In a centrifuge's lid lock, a motor-driven crank moves two hooks, each through one of these parts. It pushes its hook shut and pulls it open.

- Pivots: two parallel bushes, 7 mm outside diameter, 169.2 mm apart.
- Each bush leaves 5.5 mm of running length between a 12 mm flange and a 9.5 mm screw head.
- Motion: it turns about 80° on the crank's pivot and up to 31° on the hook's, a few dozen times a day.
- Load: the motor gives 1.5 N·m on a 16 mm crank. With a hook jammed 10° short of dead centre, that is 540 N along the part, in push or pull.
- It must run freely without grease being renewed, in indoor air that is sometimes damp.
- 4,000 a year.

Two holes and a straight load path call for a flat bar. I laser-cut it from 5 mm S235, ream the holes and zinc it.

With 5.5 mm between flange and screw head, 5 mm plate keeps 0.5 mm of end play. The holes are 7.1 mm for the 7 mm bushes. The bar is 13 mm wide with full round ends, so it covers the 12 mm flanges.

Pull is highest across a hole: 540 / ((13 − 7.1) × 5) = 18 MPa. In push the bar could buckle through its thickness, but that takes π² × 210,000 × 135 / 169² ≈ 9.8 kN, far above the load. Thinner plate would carry the force too, but it would rattle between flange and head.

The part in CadQuery (millimetres):

```python
"""Link."""

from math import cos, radians, sin
import cadquery as cq

STRIKER_X = 188
PLATE_T = 5
CRANK_Z = 163
CRANK_R = 16
HOOK_Z = 206
PIVOT_HOLE = 7.1
LINK_W = 13


def polar(r, angle):
    return cq.Vector(r * cos(radians(angle)), r * sin(radians(angle)))


HOOK_PIN = polar(30, 122)
SHUT_PIN = cq.Vector(STRIKER_X, HOOK_Z - CRANK_Z) + HOOK_PIN
LINK_L = SHUT_PIN.Length - CRANK_R


link = (
    cq.Workplane("XY")
    .center(LINK_L / 2, 0)
    .slot2D(LINK_L + LINK_W, LINK_W)
    .extrude(PLATE_T)
    .faces(">Z")
    .workplane(origin=(0, 0, 0))
    .pushPoints([(0, 0), (LINK_L, 0)])
    .hole(PIVOT_HOLE)
)

result = link
```
